Design the toothed body of a motor pinion that drives a camera's pan axis through an MXL belt (2.032 mm pitch, 4.8 mm wide), 3:1 to a 90-tooth pulley without flanges. The body is pressed on a metal hub, 11.5 mm across and 13.6 long, whose knurl stands 0.1 mm proud and whose own 24.5 mm flange closes the upper end. Heights are from that flange's lower face, and the belt's middle runs at −3.1 mm.

An M3 set screw goes into the hub from the side at −10.3 mm and holds it to the motor's shaft. A fixed plate lies at −15.1 mm. The motor gives up to 0.14 N m, and each run of the belt is set to 15 N. It works indoors at up to 50 °C, and 4,000 are needed a year.

A third of 90 teeth is 30, or 18.9 mm over the tips. The belt's pull at peak is 0.14 / 0.0097 = 14 N, so glass-filled nylon is strong enough and the teeth come finished from the mould.

The big pulley has no flanges, so this one must guide the belt. The toothed face is 6.2 mm long, which leaves 0.7 mm each side of the belt. A 24.5 mm flange at the lower end matches the hub's and stands 2.2 mm above the belt's back.

The bore is 0.02 mm under the hub, enough to centre the body, while the knurl gives the grip. About 3 mm of plastic remains under the tooth roots. A 14.5 mm neck below the flange follows the hub to its end, 1.5 mm above the plate. A 3.4 mm slot in the neck, open at the end, lets the set screw through and keys the body to it.

CAD program (CadQuery, mm):

```python
"""Pan pinion."""

import math
import cadquery as cq

DRAFT = 0.6  # on all mouldings
SLOPE = math.tan(math.radians(DRAFT))
LEAD_IN = 0.4
M3_CLEAR = 3.4
BELT_PITCH = 2.032
BELT_LAND = 0.254
GROOVE_DEPTH, GROOVE_FLOOR, GROOVE_FLANK = 0.7, 0.9, 20
PAN_PINION_TEETH = 30
BELT_LINE = 15  # from a motor's face to the middle of its belt


def pitch_radius(teeth):
    return teeth * BELT_PITCH / math.tau


PINION_FACE, PINION_FLANGE_T, PINION_NECK = 6.2, 0.9, 14.5
SLEEVE_GRIP = 0.02
SET_SCREW_Z = 7.8
PAN_PINION_Z = BELT_LINE + PINION_FACE / 2
PAN_PINION = {"teeth": PAN_PINION_TEETH, "flange": 24.5, "sleeve": 11.5, "neck": 6.5, "screw": SET_SCREW_Z - PAN_PINION_Z}


def turned(*outline):
    """A solid of revolution about z from (radius, z) corners."""
    return cq.Workplane("XZ").polyline(outline).close().revolve(360, (0, 0), (0, 1))


def toothed_drum(teeth, low, high, true_at):
    """Drafted MXL teeth from low to high, true to size at the belt's middle. A groove lies on +x."""
    tips, flank = pitch_radius(teeth) - BELT_LAND, math.tan(math.radians(GROOVE_FLANK))
    sections = []
    for z in (low, high):
        grown = (true_at - z) * SLOPE
        root, floor = tips - GROOVE_DEPTH + grown, GROOVE_FLOOR / 2 - 0.7 * grown
        groove = [(root, -floor), (root + 1, -floor - flank), (root + 1, floor + flank), (root, floor), (root, -floor)]
        section = cq.Sketch().circle(tips + grown).parray(0, 0, 360, teeth).polygon(groove, mode="s").reset()
        sections.append(section.moved(cq.Location(cq.Vector(0, 0, z))))
    return cq.Workplane("XY").placeSketch(*sections).loft(ruled=True)


def pinion(teeth, flange, sleeve, neck, screw):
    lip, bore = -PINION_FACE - PINION_FLANGE_T, (sleeve - SLEEVE_GRIP) / 2
    end = lip - neck

    # flange, with the drafted neck hanging from it
    body = turned(
        (0, -PINION_FACE),
        (flange / 2, -PINION_FACE),
        (flange / 2, lip),
        (PINION_NECK / 2 + neck * SLOPE, lip),
        (PINION_NECK / 2, end),
        (0, end),
    ).union(toothed_drum(teeth, -PINION_FACE, 0, -PINION_FACE / 2))

    # the set screw stands in this slot and keys the body
    top, half = screw + M3_CLEAR / 2 + 0.3, M3_CLEAR / 2
    wide = half + neck * SLOPE
    slot = (
        cq.Workplane("XZ")
        .polyline([(-half, top), (half, top), (wide, top - neck), (-wide, top - neck)])
        .close()
        .extrude(PINION_NECK)
    )

    hole = turned((0, end), (bore, end), (bore, -LEAD_IN), (bore + LEAD_IN, 0), (0, 0))
    return body.cut(slot).cut(hole)


result = pinion(**PAN_PINION)
```
